Opens and shuts the drain of a chiller's tank. Datum: z along the valve's axis, positive towards the user.

- Stainless body: M10 x 1 thread from z 12.5 to −2, then an 8 mm bore down to z −24, ending in a 118° cone with a 5 mm inlet in its middle.
- Outlet: 5 mm hole in the side of the bore at z −18.5.
- A wire ring of 0.8 mm, 9.2 mm inside, sits in a groove at z 13.5. It must stop the spindle from coming out, and must not be pushed from its groove.
- Turned with a screwdriver, a few times a year; it must not seize or leak along the stem.
- Water, glycol or ethanol mixtures, −20 to 80 °C, 0.02 bar.
- 2,500 a year.

Stainless threads seize on stainless, and this one may stand for months, so the spindle is brass. C360 also turns cleanly from bar; only the screwdriver slot, 1.5 mm wide and 2 mm deep, is milled.

The tip carries the seat's own cone, from 6.6 down to 3 mm, and so closes the 5 mm inlet all round. Above it the needle stays at 6.6 mm, which leaves a way to the outlet in the 8 mm bore.

The stem is 7.9 mm. Its groove, 5.6 mm at the root, squeezes a 1.5 mm O-ring to 1.2 mm. The ring lies at z −11 to −13.2 when shut, above the outlet, and is still in the smooth bore when open.

Shut, the top lies at z 9.5, so four turns lift it 4 mm to the wire ring. At the seat, about 1.7 mm already opens as much area as the inlet has. A 0.6 mm chamfer on the top edge presses the wire outwards, into its groove.

The model, in OpenSCAD:

```openscad
// Spindle.

$fn = 96;

VALVE_SEAT = -24;
VALVE_LIFT = 4;
VALVE_BORE = 8;
RING_Z = 13.5;
HOOP = 0.6;  // the spindle's chamfer, which keeps the snap ring in its groove
SPINDLE_Z = 2;  // its thread ends 4 short of the tapping
SPINDLE_THREAD = 10;  // M10 x 1
STEM_D = 7.9;
NEEDLE_D = 6.6;
NEEDLE_Z = -15;
SEAL_Z = -11;
SEAL_GROOVE = [5.6, 2.2];  // root diameter, width
POINT = tan(31);  // slope of a drill's point
eps = 0.01;

// Round piece from [diameter, z] corners.
module revolved(profile) {
    rotate_extrude()
        polygon([for (p = profile) [p[0] / 2, p[1]]]);
}

// Where the valve's conical seat has this diameter.
function on_seat(d) = VALVE_SEAT - (VALVE_BORE - d) / 2 * POINT;

module spindle() {
    top = RING_Z - VALVE_LIFT;
    d = SPINDLE_THREAD;
    root = SEAL_GROOVE[0];
    wide = SEAL_GROOVE[1];

    difference() {
        revolved([
            [0, top],
            [d - 2 * HOOP, top],
            [d, top - HOOP],
            [d, SPINDLE_Z],
            [STEM_D, SPINDLE_Z],
            [STEM_D, SEAL_Z],
            [root, SEAL_Z],
            [root, SEAL_Z - wide],
            [STEM_D, SEAL_Z - wide],
            [STEM_D, NEEDLE_Z],
            [NEEDLE_D, NEEDLE_Z],
            [NEEDLE_D, on_seat(NEEDLE_D)],
            [3, on_seat(3)],
            [0, on_seat(3)]
        ]);

        // for a screwdriver
        translate([-(d + 2) / 2, -1.5 / 2, top - 2])
            cube([d + 2, 1.5, 2 + eps]);
    }
}

spindle();
```
